A bundle of cables, 20 mm thick, rises on the vertical axis of a robot's base and twists by ±170° as the arm turns. Its lower end needs a fixed point to be tied to. Datum: the underside of the base's deck on that axis, z up.

The turning part grips the bundle at z = +136. Between the grips there must be 350 mm of cable, about 20 mm of it slack. The deck has two M5 threads at x = 44 and 64, y = 0. Eight M10 screw heads, 16 mm across and 10 mm high, hang from it on a 100 mm circle, the nearest at ±22.5° from the x axis. The room is free within 90 mm of the axis, down to z = −245, but in the top 3 mm only within 75 mm, where the deck is milled. The load is the cables' weight and twist, a few newtons. It is dry inside. 300 a year.

The height follows from the twist. With 330 mm between the grips, the tie belongs about 195 mm under the deck. A simple angle gets it there, laser-cut from 3 mm stainless 304 and folded once.

The upper leg takes the two M5 screws and ends at x = 72. The long leg hangs with its face at x = 14, so the tied bundle stands only 4 mm off the axis. It ends at z = −209, which leaves 14 mm below the tie.

The width is set by the M10 heads. Their edges lie at y = ±11.1, so a bracket 22 mm wide would have only 0.1 mm a side between them. That is too little: a knurled M10 head may measure 16.27 mm, which takes up all of it, and then no aligning helps. The bracket is therefore 20 mm wide, which leaves 1 mm a side even between the largest heads. The edges are tumbled, so that they do not cut the cables.

CAD program (CadQuery, mm):

```python
"""Cable bracket."""

import cadquery as cq

CLEAR = {3: 3.4, 4: 4.5, 5: 5.5, 6: 6.6, 8: 9, 10: 11, 16: 17.5}

BRACKET_SCREWS = [(44, 0), (64, 0)]

PANEL = 3
BRACKET_X, BRACKET_DROP = 14, 195
BRACKET_END, BRACKET_HALF = 72, 10  # passes between the heads of the carrier screws

# Sheet folded at right angles, with an inner radius of one thickness
result = (
    cq.Workplane("XZ")
    .polyline([
        (BRACKET_X, 0),
        (BRACKET_END, 0),
        (BRACKET_END, -PANEL),
        (BRACKET_X + PANEL, -PANEL),
        (BRACKET_X + PANEL, -BRACKET_DROP - 14),
        (BRACKET_X, -BRACKET_DROP - 14),
    ])
    .close()
    .extrude(BRACKET_HALF, both=True)
    .edges(cq.selectors.NearestToPointSelector((BRACKET_X + PANEL, 0, -PANEL)))
    .fillet(PANEL)
    .edges(cq.selectors.NearestToPointSelector((BRACKET_X, 0, 0)))
    .fillet(2 * PANEL)
    .faces(">Z")
    .workplane(origin=(0, 0, 0))
    .pushPoints(BRACKET_SCREWS)
    .hole(CLEAR[5], 4)
)
```
